- A floor robot charges through two of these on its underside; design one.
- Datum: the centre of the pad's place, on the outer face of a flat plastic wall 2.5 mm thick.
- The wall has two slots, each 1.2 × 6.6 mm, centred 9 mm left and right of the datum, with their long sides running fore and aft.
- A dock's spring contact presses on the outside with 20 V and up to 1 A. It may land 6 mm off centre in either direction.
- Inside, a lead is soldered on 7 mm from the datum.
- It must stay put without screws, while the contact scrapes it at every docking.
- Damp floors, detergent.
- 400,000 a year.

At 400,000 a year a progressive die makes the pad from strip, so fastening has to come from the same sheet. I use 0.4 mm C260 brass, which folds without cracking and solders well, with nickel plating against tarnish and scraping.

The face is 17 × 14 mm with 2.5 mm corners, so a contact 6 mm off both ways still lands on metal. From each end a 6 mm wide tab bends down with a 0.8 mm inside radius, passes through its slot and is folded inward under the wall. That clamps the 2.5 mm of plastic. 

Outside to outside the tabs measure 19.4 mm, against 19.2 mm across the slots, so they sit with a light pinch of 0.1 mm a side. The folded end lies from 5.5 mm outward, so the lead at 7 mm meets flat metal.

CAD program (OpenSCAD, mm):

```openscad
// Charging pad.

$fn = 96;

WALL = 2.5;
CONTACT = [17, 14];
CONTACT_R = 2.5;
CONTACT_T = 0.4;
CONTACT_TAB = 6;
CONTACT_BEND = 0.8;
CONTACT_REACH = 3;

eps = 0.01;

x = CONTACT[0] / 2;
t = CONTACT_T;
r = CONTACT_BEND;
reach = CONTACT_REACH;

module plate(width, length, r) {
    offset(r) square([width - 2 * r, length - 2 * r], center = true);
}

// A body and its mirror image on the other side.
module both() {
    children();
    mirror([1, 0, 0]) children();
}

// The space inside the folded tab, grown by a thickness.
module fold(by = 0, back = reach) {
    hull() {
        for (z = [-r, r - WALL])
            translate([x, z]) circle(r + by);
        translate([x - back, -WALL - by]) square([back, WALL + 2 * by]);
    }
}

module tab() {
    difference() {
        fold(t);
        fold(back = reach + eps);
    }
}

union() {
    linear_extrude(t) plate(CONTACT[0], CONTACT[1], CONTACT_R);
    both()
        rotate([90, 0, 0])
            linear_extrude(CONTACT_TAB, center = true) tab();
}
```
